- Joins two trailing arms that carry a scrubber's squeegee, and passes a spring's force to them.
- Datum: the arms' pivot axis, with the arms in their lowest position.
- Arms: steel plates with inner faces at ±19.8 mm. They swing up by 20°.
- Rod: a fixed upright shoulder screw, 12 mm thick, its axis 63 mm behind the pivot. It passes through the bridge. Its 18 mm head has its upper face 12 mm below the pivot and holds the bridge there.
- Spring: round the rod, 22 mm outside and 18 mm inside, pressing down from above.
- Room: from 41 to 87 mm behind the pivot.
- Upper stop: the head that holds the rod has a step, whose edge is 47 mm behind the pivot and 10.7 mm above it. At 20° the bridge's top meets this edge and ends the swing.
- Load: up to 500 N on the rod's head when the raised squeegee jolts.
- Dirty water and detergent; 150 a year.

The bridge tilts with the arms while the rod stays upright, so a round hole would jam. At 20° it crosses a 6 mm plate at a slant and needs 12/cos 20° + 6 × tan 20° = 15 mm of length. The hole is therefore a slot 17.3 mm long and 12.8 mm wide, set mostly to the rear. Spring and screw head still bear on the metal beside it.

The plate is 36 mm long and fits between the arms, with 3 mm of room left ahead and 7 mm behind. At 20° its top meets the step 3.8 mm behind its front edge, so the front can't be cut back by that much. At the slot 18.7 mm of its length remains. With 6 mm of S235, 500 N in the middle of 39.6 mm gives 4,950/112 = 44 MPa.

That is enough for a piece the squeegee hangs on. Its two ends are welded to the arms, and all three are powder coated together.

The part in CadQuery (millimetres):

```python
"""Arm bridge, in its lowest position. The arms' pivot axis lies at x = -455, z = 92; x points to the rear and z up."""

import cadquery as cq

LINK_THICK = 6
HEAD_Z = (80, 150, 168)
TRAIL_Y = 19.8
SPRING_X, STOP_ROD, BRIDGE_X = -392, 70, (-411, -375)

BRIDGE_Z = HEAD_Z[1] - STOP_ROD

result = (
    cq.Workplane("XY", origin=(BRIDGE_X[0], 0, BRIDGE_Z))
    .box(BRIDGE_X[1] - BRIDGE_X[0], 2 * TRAIL_Y, LINK_THICK, centered=(False, True, False))
    .faces(">Z")
    .workplane(origin=(SPRING_X + (3 - 1.5) / 2, 0, 0))
    .slot2D(3 + 1.5 + 2 * 6.4, 2 * 6.4)
    .cutThruAll()
)
```
